The padded rifle rest of a treestand stands on two upright 17 mm pegs and must lift off one and swing on the other. This piece links a peg to the rest, and one design should serve both sides. From the flat seat at the peg's foot, the pegs are 25 and 77 mm tall; the tall one has a neck 13 mm in diameter that ends 72 mm up, under its head. An M4 x 4 screw through this piece should run in the neck and stop the lift at 28 mm. The rest's tube has a 22.6 mm bore. Its axis crosses the peg's 115 mm above the seat and rises forward at 17 degrees; the tube begins 145 mm from that crossing, with a 7 mm hole from top to bottom at 170 mm. The load is 200 N, 555 mm ahead of the peg. Yearly need: 20,000.

One round tube can fit over the peg and inside the rest. At 22 mm outside with a 2 mm wall it has an 18 mm bore, 1 mm more than the peg, and it enters the 22.6 mm bore. In S355 the moment of 200 x 0.555 = 111 N·m gives 192 MPa in the plain tube.

It has a single bend of 50 mm radius. That leaves 78 mm of straight upright, just enough for the 77 mm peg. The upper leg runs 205 mm from the corner, so it lies 60 mm deep in the rest's tube, with a 7 mm bolt hole at 170 mm.

The M4 thread is tapped in the front wall 42 mm above the foot: 72 mm, less the 28 mm lift and half the screw's width. The 2 mm wall holds nearly three turns. Every piece is tapped, so either fits either side. The thread is masked during powder coating.

The part in CadQuery (millimetres):

```python
"""J-tube."""

from math import asin, cos, degrees, radians, sin, tan
import cadquery as cq

X, Z = cq.Vector(1, 0, 0), cq.Vector(0, 0, 1)


def rising(angle):
    """The direction toward the tree, so many degrees above level."""
    return cq.Vector(0, cos(radians(angle)), sin(radians(angle)))


SLEEVE = 29
LARGE = 25
MEDIUM = 22
SMALL = 18
BEND = {LARGE: 60, MEDIUM: 50, SMALL: 40}  # centre-line radius for each size
HOLE = 7  # clearance for 1/4 in bolts and pins
WIDE = 278
ARM_X = WIDE + (LARGE + SMALL) / 2
ARM_KNEE = 45
SPLAY = 12
BRACKET_H = 175  # the peg is held this high on a leg that splays outward above ARM_KNEE
PEG_X = ARM_X + (BRACKET_H - ARM_KNEE) * tan(radians(SPLAY))
RAIL_LIFT = 28
PIVOT_PEG_UP = 77
PIVOT_PEG_HEAD = 5
STOP_D = 4
STOP_Z = PIVOT_PEG_UP - PIVOT_PEG_HEAD - RAIL_LIFT - STOP_D / 2
J_RISE = 115
J_REACH = 205
J_BOLT = 170
RAIL_TILT = 18
WALL = 2
RAIL_ROOT = X * PEG_X
RAIL_CORNER = X * 440 - rising(-RAIL_TILT) * 352
RAIL_WAY = (RAIL_CORNER - RAIL_ROOT).normalized()
J_ANGLE = degrees(asin(RAIL_WAY.z))
J_CORNER = Z * J_RISE
J_END = J_CORNER - rising(-J_ANGLE) * J_REACH
J_HOLE = J_CORNER - rising(-J_ANGLE) * J_BOLT
STOP_AT = (0, -MEDIUM / 2, STOP_Z)  # tapped in both J-tubes, so that either fits either side

# The bend starts and ends this far from the corner of the centre line
setback = BEND[MEDIUM] * tan(radians(90 - J_ANGLE) / 2)
bend_end = J_CORNER - rising(-J_ANGLE) * setback

path = (
    cq.Workplane("YZ")
    .moveTo(0, 0)
    .lineTo(0, J_RISE - setback)
    .tangentArcPoint((bend_end.y, bend_end.z), relative=False)
    .lineTo(J_END.y, J_END.z)
)
tube = cq.Workplane("XY").circle(MEDIUM / 2).circle(MEDIUM / 2 - WALL).sweep(path)

# Bolt hole through both walls
bolt = (
    cq.Workplane(cq.Plane(origin=J_HOLE, xDir=X, normal=rising(90 - J_ANGLE)))
    .circle(HOLE / 2)
    .extrude(SLEEVE, both=True)
)

# M4
stop = cq.Workplane("XZ", origin=STOP_AT).circle(STOP_D / 2).extrude(-MEDIUM / 2)

result = tube.cut(bolt).cut(stop)
```
